This section of a 200 mm pressure hull houses survey equipment. z runs aft from its forward mouth, in mm; angles start at starboard, 90° up.

- Two end plugs, shoulders 436 apart, reach 35 inside. Each is 187.8 across for 13.5, then 185.9 with two 3.53 O-rings between 19 and 31.
- Each plug has eight M5 threads 9 from its shoulder, from 22.5° every 45°, and a 4 key pin at 11, 270°, reaching radius 97.5.
- Joints must draw apart with hand tools.
- A Doppler log looks down at z 335: head 88 × 12, at most 2 proud; body 55.8 across, 120 long. It has a 60 face seal and four M4 screws on radius 37, at 60°, 120°, 240° and 300° from aft.
- Equipment 185.2 across fills z 35–278, entering from forward.
- Outside pressure 1.0 MPa, sea water. 12 a year.
- The tube carries no anode: its joint screws must bond it to the plugs, and so to the hull's zinc anodes.

Two sealed mouths and a port through the belly must hold 1.0 MPa. The tube is turned from 6061-T6, with the port milled afterwards, then hard anodised and painted. The joint countersinks are masked and stay bare under both coats, so the screws, set in zinc paste, connect the tube to the anodes.

The general wall is 5 mm, for a hoop stress of 1.0 × 97.5 / 5 = 20 MPa. The ends thicken to 7 mm at the 186 mm seal bores, and a 20° lead-in eases the O-rings past the step. Countersinks put the joint screws 0.3 mm below the skin. Each mouth has a key notch and two opposed 20 mm slots for prying.

Around the log, a 102 mm long band is bored 4.5 mm above the axis, so it is 17 mm thick below and only 8 mm above. The log's flat seat lies 89.5 mm from the axis, which leaves the head 1.5 mm proud. The metal there takes blind M4 threads, so the screws open no leak path.

The part in FreeCAD (millimetres):

```python
"""Payload tube."""

import math

import FreeCAD as App
import Part
from FreeCAD import Vector

HULL_R = 100
WALL = 5
NOSE_L = 375
CAP_BAND = 8
PAYLOAD_L = 436
S_PAYLOAD = NOSE_L + CAP_BAND
HULL_SEAL_R = 93
REGISTER_L = 15
REGISTER_STEP = 1
LEAD_IN = 2.75
SCREW_ROW, JOINT_SCREWS = 9, 8
HULL_HEAD_R = 99.7
KEY_D = 4
KEY_AT = 11
KEY_PLAY = 0.3
KEY_ANGLE = 270
PRY_W = 20
PRY_DEEP = 3
PRY_ANGLE = 0
NOTCH_R = 1.5
LAND_L = 50  # thickened tube ends
S_LOG, LOG_BAND_L, LOG_SEAT = 718, 102, 89.5
LOG_BAND_R, LOG_BAND_RISE = 87.5, 4.5  # the band is bored above the axis, and is thick only under the log
LOG_D = 56
LOG_HEAD_D = 88
LOG_SCREW_R = 37
LOG_SCREW_ANGLES = (60, 120, 240, 300)
PITCHES = {4: 0.7}
CLEARANCE = {5: 5.5}
SUNK_HEAD = 2.24  # times the thread, ISO 10642
Z = Vector(0, 0, 1)


def polar(r, angle, z=0):
    return Vector(r * math.cos(math.radians(angle)), r * math.sin(math.radians(angle)), z)


def spaced(count, first=0):
    return [first + k * 360 / count for k in range(count)]


def radial(z, r, angle):
    """A place on the hull's skin: z outward, x aft."""
    out = polar(1, angle)
    return App.Placement(polar(r, angle, z), App.Rotation(Z, out.cross(Z), out, "ZXY"))


def circle_of(r, angles, z):
    return [App.Placement(polar(r, a, z), App.Rotation()) for a in angles]


def joint_row(z, r, count=JOINT_SCREWS):
    return [radial(z, r, a) for a in spaced(count, 180 / count)]


def turned(points):
    """A solid turned about Z from corners (r, z)."""
    corners = [Vector(r, 0, z) for r, z in points]
    face = Part.Face(Part.makePolygon(corners + corners[:1]))
    return face.revolve(Vector(0, 0, 0), Z, 360)


def holes(places, depth, r, mouth):
    """Like holes, each running down its place's z. depth is that of the full diameter."""
    drill = turned([(0, mouth[0][1]), *mouth, (r, -depth), (0, -depth - 0.6 * r)])
    return [drill.transformed(p.toMatrix()) for p in places]


def tapped(places, size, thread):
    r = round(size - PITCHES[size], 2) / 2
    mouth = [(size / 2, 0), (size / 2, -thread), (r, -thread)]
    return holes(places, thread + 2 * PITCHES[size], r, mouth)


def sunk(places, size, wall, below=0):
    """For countersunk heads whose tops lie this far below the places."""
    r = CLEARANCE[size] / 2
    sink = SUNK_HEAD * size + 2 * below
    over = 1  # the countersink runs on clear of the skin
    return holes(places, wall + 1, r, [(sink / 2 + over, over), (r, r - sink / 2)])


def half_section(*corners):
    """The section of a turned piece: corners (r, z), or (r, z, c) with a chamfer c."""
    points = []
    for i, corner in enumerate(corners):
        r, z = corner[:2]
        if len(corner) == 2:
            points.append((r, z))
            continue
        for other in (corners[i - 1], corners[(i + 1) % len(corners)]):
            dr, dz = other[0] - r, other[1] - z
            k = corner[2] / math.hypot(dr, dz)
            points.append((r + k * dr, z + k * dz))
    return points


def socket(mouth, way, seal_r):
    """Corners of a hull socket, from its mouth inward, with a 20 degree lead-in for the O-rings."""
    register = seal_r + REGISTER_STEP
    return [(register, mouth, 0.5), (register, mouth + way * REGISTER_L), (seal_r, mouth + way * (REGISTER_L + LEAD_IN))]


def socket_holes(mouth, way, seal_r, head_r, count=JOINT_SCREWS, below=0.3):
    return sunk(joint_row(mouth + way * SCREW_ROW, head_r + below, count), 5, head_r + below - seal_r, below)


def notches(pry_angle=PRY_ANGLE, key_angle=KEY_ANGLE):
    """Angle, width and depth of the two pry slots and the key's notch in a socket's mouth."""
    return [*[(a, PRY_W, PRY_DEEP) for a in spaced(2, pry_angle)], (key_angle, KEY_D + KEY_PLAY, KEY_AT + KEY_D / 2 + 0.5)]


def notch(mouth, seal_r, slots):
    cutters = []
    for angle, width, depth in slots:
        slot = Part.makeBox(2 * depth, width, 20, Vector(-depth, -width / 2, 0))
        slot = slot.makeFillet(NOTCH_R, [e for e in slot.Edges if e.BoundBox.ZLength > 10])
        cutters.append(slot.transformed(radial(mouth, seal_r - 2, angle).toMatrix()))
    return cutters


def tube(length, *inside):
    """A hull tube's section, with a socket at each end."""
    return half_section((HULL_R, length, 0.4), (HULL_R, 0, 0.4), *socket(0, 1, HULL_SEAL_R), *inside, *socket(length, -1, HULL_SEAL_R)[::-1])


def thin_wall(start, end, ramp=6):
    return [(HULL_SEAL_R, start), (HULL_R - WALL, start + ramp), (HULL_R - WALL, end - ramp), (HULL_SEAL_R, end)]


def thick_wall(r, start, end):
    return [(HULL_SEAL_R, start), (r, start), (r, end), (HULL_SEAL_R, end)]


def notch_tube(length):
    return [slot for mouth in (0, length) for slot in notch(mouth, HULL_SEAL_R, notches())]


def tube_holes(length):
    return socket_holes(0, 1, HULL_SEAL_R, HULL_HEAD_R) + socket_holes(length, -1, HULL_SEAL_R, HULL_HEAD_R)


LOG_PORT = radial(S_LOG - S_PAYLOAD, LOG_SEAT, 270)
LOG_SCREWS = circle_of(LOG_SCREW_R, LOG_SCREW_ANGLES, 0)
LOG_HOLES = tapped([LOG_PORT * p for p in LOG_SCREWS], 4, 7.5)
LOG_POCKET_D = LOG_HEAD_D + 1
LOG_BAND_FROM, LOG_BAND_TURNED_R = S_LOG - S_PAYLOAD - LOG_BAND_L / 2, LOG_BAND_R - LOG_BAND_RISE - 1


def payload_tube_blank():
    return turned(tube(PAYLOAD_L, *thin_wall(LAND_L, LOG_BAND_FROM - 20), *thick_wall(LOG_BAND_TURNED_R, LOG_BAND_FROM, LOG_BAND_FROM + LOG_BAND_L)))


part = payload_tube_blank()
part = part.cut(Part.makeCylinder(LOG_BAND_R, LOG_BAND_L + 2, Vector(0, LOG_BAND_RISE, LOG_BAND_FROM - 1)))
for slot in notch_tube(PAYLOAD_L):
    part = part.cut(slot)

# Doppler log port
pocket = Part.makeCylinder(LOG_POCKET_D / 2, 20)
port = Part.makeCylinder(LOG_D / 2, 30, Vector(0, 0, -30))
for cutter in (pocket, port):
    part = part.cut(cutter.transformed(LOG_PORT.toMatrix()))

for hole in LOG_HOLES + tube_holes(PAYLOAD_L):
    part = part.cut(hole)

result = part.removeSplitter()
Part.show(result)
```
